Racks of sample boxes are hoisted out of a cold vessel through a round neck. They hang on a rope, may sway, and pass the neck with only 4 mm to spare. Design the piece at the neck's foot that guides them in.

Take the neck's foot as datum. There the neck has a 320 mm bore and a 0.5 mm wall. Round it stands a collar, 325.4 mm outside and 1.5 mm thick, ending at the same height. The narrow gap between them belongs to the vacuum space, so your piece must also close it, leak-tight, for the life of the vessel.

Below, the racks' handles sweep past 47 mm under the datum. On one side the vessel's upright wall comes within 171 mm of the neck's axis. A snagged rack can pull with 250 N before the hoist slips. It works in nitrogen vapour near -190 °C. One per freezer, 100 a year.

A swaying rack needs a slope to slide on, so this is a funnel. It opens from 320 mm at the neck to 336 mm at its mouth over 16 mm of height. That adds 8 mm of catch on every side, twice the rack's clearance, at 27° from the vertical. It ends 31 mm above the sweeping handles. The mouth's outer edge, at 169.3 mm radius, clears the vessel's wall by 1.7 mm, which leaves little room for a wider one.

The wall is 1.5 mm. Cut level at the top, it gives a land from 160 to 161.7 mm radius. The neck stands wholly on that land and the collar's inner edge just reaches it, so two welds close the 0.7 mm gap between them.

Stainless 304 stays tough at this temperature and shrinks with the neck and collar if they are the same steel. The cone is spun as a shallow dish, whose floor is then routed off. That gives a smooth guide with no seam for a rack to catch on.

The part in build123d (millimetres):

```python
"""Neck flare."""

from math import atan2, cos, radians, sin, tan
from build123d import *

NECK_BORE = 320
FLARE = (8, 16)
FLARE_T = 1.5
FRONT = Plane.XZ  # sketches in x and z; its normal is -y


def outline(corners, radii=0):
    """A polygon, each corner rounded by its radius."""
    points = [Vector(*c) for c in corners]
    radii = radii if isinstance(radii, (list, tuple)) else [radii] * len(points)
    arcs, edges = [], []
    for a, p, b, r in zip(points[-1:] + points[:-1], points, points[1:] + points[:1], radii):
        u, v = (a - p).normalized(), (b - p).normalized()
        half = radians(u.get_angle(v)) / 2
        arcs.append((p + u * (r / tan(half)), p + (u + v).normalized() * (r / sin(half) - r), p + v * (r / tan(half))) if r else (p, p, p))
    for (a, middle, b), (c, _, _) in zip(arcs, arcs[1:] + arcs[:1]):
        if (a - b).length > 1e-6:
            edges.append(Edge.make_three_point_arc(a, middle, b))
        if (b - c).length > 1e-6:
            edges.append(Edge.make_line(b, c))
    return Face(Wire(edges))


def flare_wall(top):
    """The funnel's cone, from its mouth at z = 0 up to this height."""
    (wide, high), lean = FLARE, atan2(*FLARE)
    mouth, inside = NECK_BORE / 2 + wide, NECK_BORE / 2 + wide - top * wide / high
    return [(mouth, 0), (mouth + FLARE_T * cos(lean), FLARE_T * sin(lean)), (inside + FLARE_T / cos(lean), top), (inside, top)]


with BuildPart() as part:
    revolve(FRONT * outline(flare_wall(FLARE[1])), Axis.Z)

result = part.part
```
